- Pierces an 8 mm round hole in mild steel strip, 1.2 mm thick, shear strength 250 N/mm2. Pilots later locate the strip by this hole.
- Datum: the hardened backing plate that the punch stands on, z=0.
- Punch plate, z=0 to 28: 10 mm bore, with a recess 14 mm wide and 5 mm deep at the backing plate. Here the punch is held against the pull of stripping, a tenth of the cutting force.
- Stripper, at rest: 11 mm bore from z=46 to 59, then an 8.04 mm guide bore to z=76. It moves 14 mm toward the punch plate in work, 18 mm at most.
- At the bottom of the stroke the strip lies at z=62 to 63.2, and the punch must enter the lower die by 1.8 mm.
- 40 strokes a minute, oily strip; a million strokes, with 0.2 mm ground off every 100,000.
- Two a year.

Cutting takes π x 8 x 1.2 mm x 250 N/mm2 = 7.5 kN, or 150 MPa in the 8 mm point. Wear at the edge is the harder demand, so the punch is high-speed steel M2, turned, hardened and ground.

It is 65 mm long, which puts the tip 1.8 mm past the strip. Only the last 25 mm is 8 mm in diameter. The shank is 10 mm, about 2.4 times as stiff in bending, and a 3 mm taper joins the two without a sharp step. The point begins at z=40. When the stripper has moved its full 18 mm, its guide bore begins at z=41, so it never runs onto the taper.

At rest the tip still stands 6 mm inside the guide bore. Ten regrinds take 2 mm off the punch, which is more than its 1.8 mm entry into the lower die. So all punches on this backing plate are ground alike, and each time a shim as thick as the steel ground off goes behind the plate. This brings the tip back to its place. After ten regrinds the shims leave the stripper 16 mm of its 18 mm, and it needs 14 mm. The shank is 0.02 mm over its bore for a press fit. A head 13 mm wide and 5 mm thick fills the depth of the recess and takes the stripping pull.

CAD program (build123d, mm):

```python
"""Pilot hole punch."""

from build123d import *

STRIP_T = 1.2
TRAVEL = 14
RESERVE = 4  # left behind the strippers at the bottom of the stroke, for sharpening, thick strip or a slug
GAP = TRAVEL + RESERVE
PUNCH_ENTRY = 1.8  # into the lower die
SHOE_T = 45
RISER_T, BACKING_T, PUNCH_PLATE_T = 31, 12, 28  # division of the stacks
STRIPPER_T, PAD_T = 31, 30
FORM_BACKING_Z = SHOE_T
FORM_PLATE_Z = FORM_BACKING_Z + BACKING_T
FORM_PUNCH_Z = FORM_PLATE_Z + PUNCH_PLATE_T
CARRIER_Z = FORM_PUNCH_Z + GAP
PAD_Z = CARRIER_Z + STRIPPER_T
CUT_BACKING_Z = SHOE_T + RISER_T
CUT_PLATE_Z = CUT_BACKING_Z + BACKING_T
FACE_Z = PAD_Z + PAD_T
WORK_Z = FACE_Z - TRAVEL  # the strip's near face at the bottom of the stroke
TIP_Z = WORK_Z + (STRIP_T + PUNCH_ENTRY)
PRESS = 0.02
PILOT_D = 8
SHANK_D, PUNCH_HEAD_D, PUNCH_HEAD_T, POINT_L, POINT_TAPER = 10, 13, 5, 25, 3


def headed(head_d, head_t, d):
    return [(head_d, 0), (head_d, head_t), (d, head_t)]


def round_punch_steps(d):
    length, seat = TIP_Z - CUT_PLATE_Z, SHANK_D + PRESS
    return headed(PUNCH_HEAD_D, PUNCH_HEAD_T, seat) + [(seat, length - POINT_L - POINT_TAPER), (d, length - POINT_L), (d, length)]


d = PILOT_D
steps = round_punch_steps(d)

with BuildPart() as piece:
    with BuildSketch(Plane.XZ):
        Polygon((0, 0), *[(d / 2, z) for d, z in steps], (0, steps[-1][1]), align=None)
    revolve(axis=Axis.Z)

result = piece.part
```
